When a robot's crank overruns its travel, a soft pad on its stop block must catch it before steel meets iron.

- It sits on a flat flank 48 mm wide and 52 mm long, with one M6 thread, 9 mm deep, at mid-width and 24 mm from one end.
- At first contact the anvil's flat face is parallel to the flank and 32 mm away.
- One anvil begins 5 mm in from the flank's edge, the other 18 mm; both cover the rest of the width.
- An overrun at full speed and load may put no more than 150 kN into the anvil, and the screw must never touch it.
- The pad may be spent after such a blow, and is then changed with a hand tool.
- Dry hall, some grease. 400 a year.

The gap fixes the thickness at 32 mm, so what remains is area, hardness and a safe place for the screw. I use the flank's full width: 48 x 48 mm, with 4 mm corners. TPU takes grease and hard squeezing. Its hardness is still open, and the force hangs on it: the test below must settle it before any block is ordered for the robots. I expect it to give up to 65% of its thickness, 21 mm, at under 145 kN. That is an estimate to be tested, first at the anvil that covers only 30 mm of the width.

Squeezed that far, 11 mm is left. The screw's head therefore sits at the bottom of an 11.5 mm hole, on a 5 mm floor. A low M6 button head is 3.3 mm high and ends 8.3 mm above the flank, so at that squeeze the anvil stays nearly 3 mm clear. An ordinary 6 mm head would leave almost nothing.

The pad is milled from block. At 400 a year this simple shape doesn't need a mould.

The model, in OpenSCAD:

```openscad
// Crank buffer.

$fn = 96;

CRANK_BUFFER = [48, 48, 32];
STOP_BUFFER_SEAT = 5;
CLEARANCE = 6.6;  // M6
HEAD = 10;  // M6, ISO 4762
CORNER = 4;
eps = 1;

module buffer_block(size, seat) {
    difference() {
        linear_extrude(size[2])
            offset(r = CORNER) offset(delta = -CORNER)
                square([size[0], size[1]], center = true);

        // screws
        translate([0, 0, -eps])
            cylinder(d = CLEARANCE, h = size[2] + 2 * eps);

        // screw heads
        translate([0, 0, seat])
            cylinder(d = HEAD + 1.5, h = size[2] - seat + eps);
    }
}

buffer_block(CRANK_BUFFER, STOP_BUFFER_SEAT);
```
